Under a rail cart, a roller chain joins a cable reel to its motor and needs a cover that keeps fingers and dirt out. A flat back plate already stands behind the chain. Seen from the reel's axis, the motor's axis is 450 mm along and 45 mm down; the chain's outer radius is 83 mm at the reel and 45 mm at the motor, which can shift 9 mm. The reel's shaft ends 73 mm in front of the back plate. Two posts, 80 mm long with M6 threads, stand 130 mm along and 28 mm down, and 260 mm along and 15 mm down. It must come off for chain work, and rain reaches it. Twenty are needed each year.

The cover is a shallow tray: one sheet of 2 mm DC01, laser cut, with four sides folded back, then painted. Nothing needs welding, which suits twenty a year.

Inside it measures 630 x 210 mm. The chain, from end to end, takes 83 + 452 + 45 = 580 mm, so over 20 mm stays free at both ends, even when the motor has moved 9 mm. Above and below, at least 16 mm remain.

The tray rests on the posts' ends, 80 mm from the back plate, and clears the reel's shaft by 7 mm. Its sides are 80 mm deep over the sheet, so they stop 2 mm short of the back plate: too little for a finger, enough for water to leave. The sides also end 3 mm short of each corner, so the folds don't collide.

Two 7 mm holes take M6 screws. With these out, the whole chain is open.

The model, in CadQuery:

```python
"""Chain guard.

The origin is the middle of the sheet's inner face. X runs toward the motor, Y up, Z away from the back plate; the reel's axis lies at (-210, 6)."""

import cadquery as cq

GUARD_L = 630
GUARD_H = 210
GUARD_D = 80
GUARD_POSTS = [(-80, -22), (50, -9)]
CABINET_T = 2


BEND_R = CABINET_T
PAN_NOTCH = BEND_R + 1


def make_channel(plane, inside, along, low):
    """A sheet on z = 0 with two bent returns down to z = low; inside and along are half sizes."""
    t, r = CABINET_T, BEND_R
    return (
        cq.Workplane(plane)
        .moveTo(-inside - t, low)
        .lineTo(-inside - t, -r)
        .tangentArcPoint((-inside + r, t), relative=False)
        .lineTo(inside - r, t)
        .tangentArcPoint((inside + t, -r), relative=False)
        .lineTo(inside + t, low)
        .lineTo(inside, low)
        .lineTo(inside, -r)
        .tangentArcPoint((inside - r, 0), relative=False)
        .lineTo(-inside + r, 0)
        .tangentArcPoint((-inside, -r), relative=False)
        .lineTo(-inside, low)
        .close()
        .extrude(along, both=True)
    )


def make_pan(length, height, depth):
    """A sheet on z = 0 with four returns toward -Z; length and height lie inside them."""
    low = CABINET_T - depth
    ends = make_channel("XZ", length / 2, height / 2 - PAN_NOTCH, low)
    sides = make_channel("YZ", height / 2, length / 2 - PAN_NOTCH, low)
    return ends.union(sides)


guard = (
    make_pan(GUARD_L, GUARD_H, GUARD_D)
    .faces(">Z")
    .workplane(origin=(0, 0, 0))
    .pushPoints(GUARD_POSTS)
    .hole(7)
)

result = guard
```
